Three planets pass up to 3.35 kN·m through this carrier to a cover at its back face, the datum. The planets, 92.4 mm over the tips and 40 mm wide, need 42.2 mm with their washers; they turn on 35 mm pins with 32 mm shanks at a radius of 63 mm, at 90°, 210° and 330°. A disc 180 mm across and 10 mm thick holds the pins' far ends in 30 mm bores, with as little as 0.02 mm of play. The cover has a 180 mm recess, six M10 threads at a radius of 78 mm, 11° to each side of 30°, 150° and 270°, and three 10 mm dowels at 72 mm on those angles. A 35 × 10 mm bearing sits in the back face for a sun shaft 41.6 mm across beyond 26 mm. Fixed teeth surround it at 211 mm. It runs in oil; 200 a year.

At full torque each pin takes 3,350 / (3 × 0.063) = 17.7 kN. Held at one end only, a 35 mm pin would tilt by about 0.01 mm across the planet's width, so the carrier has three posts that bring the far disc into the load path.

It is turned from 42CrMo4 as one block, 68.2 mm high, and three 98 mm pockets are milled into it. They clear the planets' tips by 2.8 mm, and what is left between them forms the posts. The base is 26 mm thick, to grip the pressed pins.

Each pair of M10 screws runs through a post, clamping disc, carrier and cover together. The dowel holes are 10.07 mm for a slip fit and go on as 8 mm holes: a punch can reach the dowel, but the dowel cannot work out into the gears. Pin and dowel holes are held to true position within 0.025 mm. The cover's holes are held to the same, so a dowel can stand 0.025 mm off the axis of its hole and needs 0.05 mm of play. In a 10.03 mm hole the largest m6 dowel, 10.015 mm, would have only 0.015 mm, and some covers would not go on; at 10.07 mm it has 0.055 mm. If the far disc were bored on its own to the same true position, the pins would also need 0.05 mm of play there, but they have as little as 0.02 mm, so some discs would not go on. Wider bores would leave the pins loose at that end; instead, each carrier and its disc are clamped together, bored in line from the back face, marked across their joint and kept as a pair. The 0.02 mm of play then allows 0.01 mm between the axes of the two bores for each pin, which boring in one set-up holds. The disc's designer is asked to leave its bores at 29 mm until then.

CAD program (build123d, mm):

```python
"""Second carrier."""

import math
from build123d import *

def polar(radius, angle):
    return radius * math.cos(math.radians(angle)), radius * math.sin(math.radians(angle))


CLEARANCE = {3: 3.4, 4: 4.5, 5: 5.5, 6: 6.6, 8: 9, 10: 11, 12: 13.5}
SLIP = 0.12
MODULE = 2
SUN2_TEETH = 18
PLANET2_TEETH = 45
PLANET_ANGLES = (90, 210, 330)
PLANETS2 = [polar(MODULE * (SUN2_TEETH + PLANET2_TEETH) / 2, a) for a in PLANET_ANGLES]
THRUST_T = 1
END_PLAY = 0.1
PLANET1_W = 20
PIN2_SHANK = 32
PLANET2_W = 40
SPAN1, SPAN2 = (width + 2 * (THRUST_T + END_PLAY) for width in (PLANET1_W, PLANET2_W))
DOWEL_PLAY = 0.07  # the holes of carrier and cover can stand 0.025 apart
CARRIER2_D = 180
CARRIER2_T = 26
CARRIER2_H = CARRIER2_T + SPAN2
POST_ANGLES, POST_BORE, PLANET2_ROOM = [a + 60 for a in PLANET_ANGLES], 100, 98  # three posts between the planets carry the far disc, so that each pin is held at both ends
CARRIER2_SCREWS = [polar(78, a + side * 11) for a in POST_ANGLES for side in (-1, 1)]
CARRIER2_DOWELS = [polar(72, a) for a in POST_ANGLES]
DOWEL_DEEP = 12
DOWEL_VENT = 8
PILOT_BEARING, PILOT_SEAT = (17, 35, 10), 10.2  # 6003
CARRIER2_SECTION = [(PILOT_BEARING[1], 0, 0.5), (CARRIER2_D - SLIP, 0, 0.8), (CARRIER2_D - SLIP, CARRIER2_H, 1), (POST_BORE, CARRIER2_H, 0.5), (POST_BORE, CARRIER2_T), (30, CARRIER2_T, 0.5), (30, PILOT_SEAT),
                    (PILOT_BEARING[1], PILOT_SEAT)]
DOWN = (Align.CENTER, Align.CENTER, Align.MAX)


def chamfered(section):
    """The (radius, z) points of a half section, whose corners are (diameter, z) or (diameter, z, chamfer)."""
    corners, points = [Vector(c[0] / 2, c[1]) for c in section], []
    for k, corner in enumerate(corners):
        if len(section[k]) == 2:
            points.append(corner)
        else:
            points += [corner + (other - corner).normalized() * section[k][2] for other in (corners[k - 1], corners[(k + 1) % len(corners)])]
    return [(p.X, p.Y) for p in points]


def half_section(section):
    with BuildSketch(Plane.XZ) as sketch:
        Polygon(*chamfered(section), align=None)
    return sketch.sketch


def drill(diameter, depth):
    Cylinder(diameter / 2, depth, align=DOWN, mode=Mode.SUBTRACT)


def ream(diameter, depth):
    """A blind dowel hole, with the drill's run-out."""
    drill(diameter, depth)
    drill(diameter - 0.2, depth + 1)


def ream_stepped(diameter, depth, vent, through):
    """A dowel hole that goes on, past the drill's point, as a smaller hole for a punch."""
    ream(diameter, depth)
    with Locations((0, 0, -depth - 1)):
        Cone(0, (diameter - 0.2) / 2, 0.3 * (diameter - 0.2), align=DOWN, mode=Mode.SUBTRACT)
    drill(vent, through)


def from_above(points, z):
    return Locations(*[(x, y, z) for x, y in points])


def from_below(points, z):
    return Locations(*[Location((x, y, z), (180, 0, 0)) for x, y in points])


with BuildPart() as carrier:
    revolve(half_section(CARRIER2_SECTION), Axis.Z)
    with from_above(PLANETS2, CARRIER2_H):
        drill(PLANET2_ROOM, SPAN2)
        drill(PIN2_SHANK, CARRIER2_H)  # bored in line with the far disc, which stays with its carrier
    with from_above(CARRIER2_SCREWS, CARRIER2_H):
        drill(CLEARANCE[10], CARRIER2_H)
    with from_below(CARRIER2_DOWELS, 0):  # stepped, so that no dowel can work out into the gears
        ream_stepped(10 + DOWEL_PLAY, DOWEL_DEEP + 1, DOWEL_VENT, CARRIER2_H)

result = carrier.part
```
